- The nose of a screwdriver leans on a window sash through this roller, which turns if the head moves up or down. 48 a year, four in each machine.
- It must touch the sash before the nose's fingers do. Its axis lies 19 mm behind the fingers' tips.
- A conveyor belt runs below; at the lowest setting its top is 22 mm under the axis.
- Axle: a shoulder screw, 8 mm across, with 20 mm between the arm and the screw's head.
- Load: 480 N against the sash, at slow rolling speed.
- The sash is finished PVC, painted wood or aluminium and must not be marked.
- Swarf about; nobody will oil it.

Its radius has to lie between 19 mm, where the fingers would touch too, and 22 mm, where it would rub on the belt. I take 21 mm: the roller leads the fingers by 2 mm and clears the belt by 1 mm at the lowest setting.

Acetal is much softer than steel or aluminium and runs dry on steel, so it needs no bearing. On the axle, 480 N over 8 × 19.6 mm is 3 MPa, which is little for it. A steel roller with a ball bearing would cost more and could dent PVC.

It is 19.6 mm wide, which leaves 0.4 mm of end play on the 20 mm shoulder, with a bore of 8.2 mm. A 2 mm chamfer on both rims keeps a sharp edge off the sash and leaves 15.6 mm of tread. It is turned from rod and parted off, then faced and chamfered in a second chucking.

CAD program (OpenSCAD, mm):

```openscad
// Roller.

$fn = 96;

ROLLER_D = 42;
ROLLER_W = 20;
ROLLER_PIN = 8;
ROLLER_EDGE = 2;
eps = 0.01;

module roller() {
    r = ROLLER_D / 2;
    w = ROLLER_W - 0.4;
    bore = (ROLLER_PIN + 0.2) / 2;

    difference() {
        rotate_extrude()
            polygon([
                [0, 0],
                [r - ROLLER_EDGE, 0],
                [r, ROLLER_EDGE],
                [r, w - ROLLER_EDGE],
                [r - ROLLER_EDGE, w],
                [0, w]
            ]);
        translate([0, 0, -eps])
            cylinder(r = bore, h = ROLLER_W + 2 * eps);
    }
}

roller();
```
